Please design the top ring of a turbopump's stator stack. It passes the casing's clamping force, about 90 kN, to the first stator and holds that stator's two halves together.

Heights are from the top of the stator's rim. The rim is Ø323.4 and 3 mm thick; the stator's body inside it is Ø313.4 and rises to +11. Under the rim lies the next spacer. It has a step of Ø324 from -3 to -6, then a shoulder of Ø329. The casing presses down with a flat seat at +35.5 and has a bore of Ø330.

The first rotor row spins inside your ring from +12.5 to +30.5. Its tips are at Ø310 and can move about 0.2 mm sideways. The stator takes up heat from the rotor and must pass it on through the rings. Corrosive gas flows through, in vacuum. One per pump, 400 a year.

The ring is a strut 35.5 mm high between casing and stator. Its Ø314 bore clears the rotor tips by 2 mm, and its Ø329 outside clears the casing by 0.5 mm. The load-bearing top face runs from Ø314 to Ø324 and sees 90,000 / 5,011 = 18 MPa, little for 6061-T6. Aluminium also conducts the stator's heat well, and a plain ring is quickly turned.

A lip hangs 5.7 mm below the pressing face. Its Ø324.1 bore goes around the stator's rim, so the halves cannot drift apart, and then 2.7 mm down over the next spacer's step. With 0.05 mm of play on the radius it centres one ring on the other. The lip ends 0.3 mm above that spacer's shoulder. If it touched, it would carry the force instead of the rim, and the stator would be loose.

The top edge has a step of Ø324, 3 mm high.

The part in CadQuery (millimetres):

```python
"""First spacer."""

import cadquery as cq

ROWS = [(18, 18, 66, 45, 30, 3), (14, 26, 84, 40, 27, 2.5), (11, 32, 104, 35, 25, 2), (9, 36, 104, 28, 22, 2)] + 4 * [(6, 40, 104, 20, 20, 1.5)]
STATORS = [(14, 13, 35, 68, 4), (12, 14, 30, 86, 4)]
ROTOR_TOP = 396
ROW_GAP = 1.5
STATOR_RIM = 3
SHEET_STAGES = 5
SHEET_T = 0.8
SHEET_H = 6
SPACER_IN, SPACER_R, LIP_R, LIP_H = 157, 164.5, 162, 3
STACK_TOP = 401
STATOR_HEIGHTS = [s[0] for s in STATORS] + SHEET_STAGES * [SHEET_H]
ROW_TOPS = [ROTOR_TOP - sum(r[0] + s + 2 * ROW_GAP for r, s in zip(ROWS[:k], STATOR_HEIGHTS)) for k in range(len(ROWS))]
STATOR_ZS = [top + ROW_GAP for top in ROW_TOPS[1:]]
RIMS = [(STACK_TOP, 0), *zip(STATOR_ZS, len(STATORS) * [STATOR_RIM] + SHEET_STAGES * [SHEET_T])]
SPACER_ZS = [z + t for z, t in RIMS[1:]]

level = 0

height, lip = RIMS[level][0] - SPACER_ZS[level], 0.3 - LIP_H - RIMS[level + 1][1]
piece = (
    cq.Workplane("XZ")
    .polyline([
        (SPACER_IN, 0), (LIP_R + 0.05, 0), (LIP_R + 0.05, lip), (SPACER_R, lip), (SPACER_R, height - LIP_H),
        (LIP_R, height - LIP_H), (LIP_R, height), (SPACER_IN, height),
    ])
    .close()
    .revolve(360, (0, 0, 0), (0, 1, 0))
)

result = piece
```
